This case joins motor, spur gears and hollow reducer of a robot's forearm roll into one unit that slides into the elbow from the front. Datum: the elbow's seat, on the roll axis, plus toward the forearm.

- Elbow: 178 mm bore; ten M6 at radius 81, 30° apart, the gap at the bottom. The opening behind is 136 mm round, with an 86 mm wide slot down to radius 89.
- Reducer: flange at +12, pilot 115 × 32.5, twelve M5 on 132.
- Motor: 52.5 below the axis, flange at −60, pilot 50, four M4 on 70. Its 30 mm pinion ends at −24.
- The 79 mm gear and its screws turn between −40 and −24.
- A turning 32 mm tube passes through the middle, with a 45 × 7 seal.
- Grease enters and leaves at the back through two M10 × 1 unions.

Tilting load reaches 700 N m. No grease may escape. 400 a year.

Gear mesh and seal both depend on a true axis, so I turn the case from 6061-T6 with all seats on that axis bored in one chucking. Reducer pilot and gear room are one 115 mm bore, down to −43.

Behind the rim the body is milled back to 126 mm round, which leaves a 5.5 mm wall and passes the 136 mm opening. A lobe stays at the bottom for the motor and goes through the slot. Its 50 mm seat is 38 mm deep and ends 2 mm beyond the pinion.

The 17 mm rear wall holds the tube's seal and the two grease threads. The rim is 12 mm thick and 0.12 mm smaller than the elbow's bore, with an O-ring groove round it. Chamfers at the reducer and motor pilots take O-rings too.

The gap at the bottom lifts the centre of the ten M6 by 16 mm, so the two beside the gap are the most loaded. Under 700 N m in the worst direction each sees 700 × √((0.073/0.0247)² + (0.057/0.0385)²) = 2.3 kN, from its distances to the screws' two centre lines in m and the sums of their squares in m². That is little for that size. Anodising finishes the surface.

The model, in CadQuery:

```python
"""J4 gear case."""

import math
import cadquery as cq

LEAD = 0.8  # lead-in chamfer of seats and spigots
WIDE_PLAY = 0.12  # taken off a spigot whose seat is too wide for the boring head and only milled
CORD = 2
THIN_CORD = 1
CORD_DEPTH, CORD_WIDTH, CORD_CORNER = 0.8, 1.325, 1.4  # in cords: a groove's depth and width, and the chamfer that takes a ring at the root of a pilot
POINT = 140  # drill point angle
PITCH = {4: 0.7, 5: 0.8}
CLEAR = {6: 6.6}


def polar(radius, angle):
    return radius * math.cos(math.radians(angle)), radius * math.sin(math.radians(angle))


def turned(profile):
    """A profile of (radius, height), revolved about the Z axis."""
    return cq.Workplane("XZ").polyline(profile).close().revolve(360, (0, 0), (0, 1))


def tapped(places, d, depth):
    """Tapped holes, drawn at the major diameter, with the tap drill's hole below them."""
    pitch = PITCH[d]
    r = round(d - pitch + 0.01, 1) / 2
    low = -depth - math.ceil(2 * pitch)
    tool = turned([(0, low - r / math.tan(math.radians(POINT / 2))), (r, low), (r, -depth), (d / 2, -depth), (d / 2, 0), (0, 0)]).val()
    return places.eachpoint(lambda place: tool.moved(place), useLocalCoordinates=True)


MOTOR_PILOT, MOTOR_PCD = 50, 70
REDUCER_PILOT, REDUCER_PCD = 115, 132
J4_MODULE, J4_PINION_TEETH, J4_GEAR_TEETH = 1, 28, 77
J4_CENTRES = J4_MODULE * (J4_PINION_TEETH + J4_GEAR_TEETH) / 2
PLUG_D = 10  # the thread for the grease unions
CASE_SEAT_X, CASE_D, CASE_SPOTS = 205, 178, [polar(81, 30 * k - 45) for k in range(10)]
EDGE = 0.5  # edge break of turned pieces
J4_SEAT_X = 217
J4_MOTOR_X = 145


def rim(d, low, high, below=EDGE, above=EDGE):
    """One step of a profile, its corners broken; a negative break opens a bore."""
    r = d / 2
    return ([(r - below, low), (r, low + abs(below))] if below else [(r, low)]) + ([(r, high - abs(above)), (r - above, high)] if above else [(r, high)])


CASE_FLANGE_T, CASE_REAR, CASE_BODY, CASE_FLOOR, CASE_CORD_Z = J4_SEAT_X - CASE_SEAT_X, J4_MOTOR_X - CASE_SEAT_X, 172, -43, 7
J4_TUBE_D = 32
J4_SEAL = (32, 45, 7)
CASE_OUTSIDE = rim(CASE_BODY, CASE_REAR, 0, EDGE, 0) + rim(CASE_D - WIDE_PLAY, 0, CASE_FLANGE_T, LEAD)
CASE_INSIDE = rim(J4_TUBE_D + 3, CASE_REAR, CASE_FLOOR - J4_SEAL[2], -EDGE, 0) + rim(J4_SEAL[1], CASE_FLOOR - J4_SEAL[2], CASE_FLOOR, 0, -LEAD) + rim(REDUCER_PILOT, CASE_FLOOR, CASE_FLANGE_T, 0, -CORD_CORNER * CORD)

# The groove for an O-ring in the flange's rim
cord_groove = (
    cq.Workplane("XY", origin=(0, 0, CASE_CORD_Z - CORD_WIDTH * CORD / 2))
    .circle(CASE_D / 2 + 1)
    .circle(CASE_D / 2 - CORD_DEPTH * CORD)
    .extrude(CORD_WIDTH * CORD)
)

# A curved slot with round ends
RELIEF_R, RELIEF_W, RELIEF_START, RELIEF_END = 83, 40, -50, 230
inner, outer = RELIEF_R - RELIEF_W / 2, RELIEF_R + RELIEF_W / 2
middle = (RELIEF_START + RELIEF_END) / 2


def slot_tip(angle, way):
    x, y = polar(RELIEF_R, angle)
    dx, dy = polar(RELIEF_W / 2, angle + way * 90)
    return x + dx, y + dy


case_relief = (  # leaves a lobe for the motor
    cq.Workplane("XY")
    .moveTo(*polar(inner, RELIEF_START))
    .threePointArc(polar(inner, middle), polar(inner, RELIEF_END))
    .threePointArc(slot_tip(RELIEF_END, 1), polar(outer, RELIEF_END))
    .threePointArc(polar(outer, middle), polar(outer, RELIEF_START))
    .threePointArc(slot_tip(RELIEF_START, -1), polar(inner, RELIEF_START))
    .close()
    .extrude(CASE_REAR)
)

seat_r, seat_lead = MOTOR_PILOT / 2, CORD_CORNER * THIN_CORD
case_motor_seat = turned(
    [(0, 0), (seat_r + seat_lead, 0), (seat_r, seat_lead), (seat_r, 38), (0, 38)]
).translate((0, -J4_CENTRES, CASE_REAR))

motor_face = cq.Workplane(cq.Plane(origin=(0, -J4_CENTRES, CASE_REAR), xDir=(1, 0, 0), normal=(0, 0, -1)))
case_motor_threads = tapped(motor_face.polarArray(MOTOR_PCD / 2, 45, 360, 4), 4, 11)

case_ports = (  # fresh grease goes in at one and the old comes out at the other
    cq.Workplane("XY", origin=(0, 0, CASE_REAR))
    .pushPoints([polar(46, 57), polar(46, -18)])
    .circle(PLUG_D / 2)
    .extrude(CASE_FLOOR - CASE_REAR + 2)
)

flange_face = cq.Workplane("XY", origin=(0, 0, CASE_FLANGE_T))
case_holes = flange_face.pushPoints(CASE_SPOTS).circle(CLEAR[6] / 2).extrude(-CASE_FLANGE_T - 1)
case_reducer_threads = tapped(flange_face.polarArray(REDUCER_PCD / 2, 15, 360, 12), 5, CASE_FLANGE_T + 2)

result = (
    turned(CASE_OUTSIDE + CASE_INSIDE[::-1])
    .cut(cord_groove)
    .cut(case_relief)
    .cut(case_motor_seat)
    .cut(case_motor_threads)
    .cut(case_ports)
    .cut(case_holes)
    .cut(case_reducer_threads)
)
```
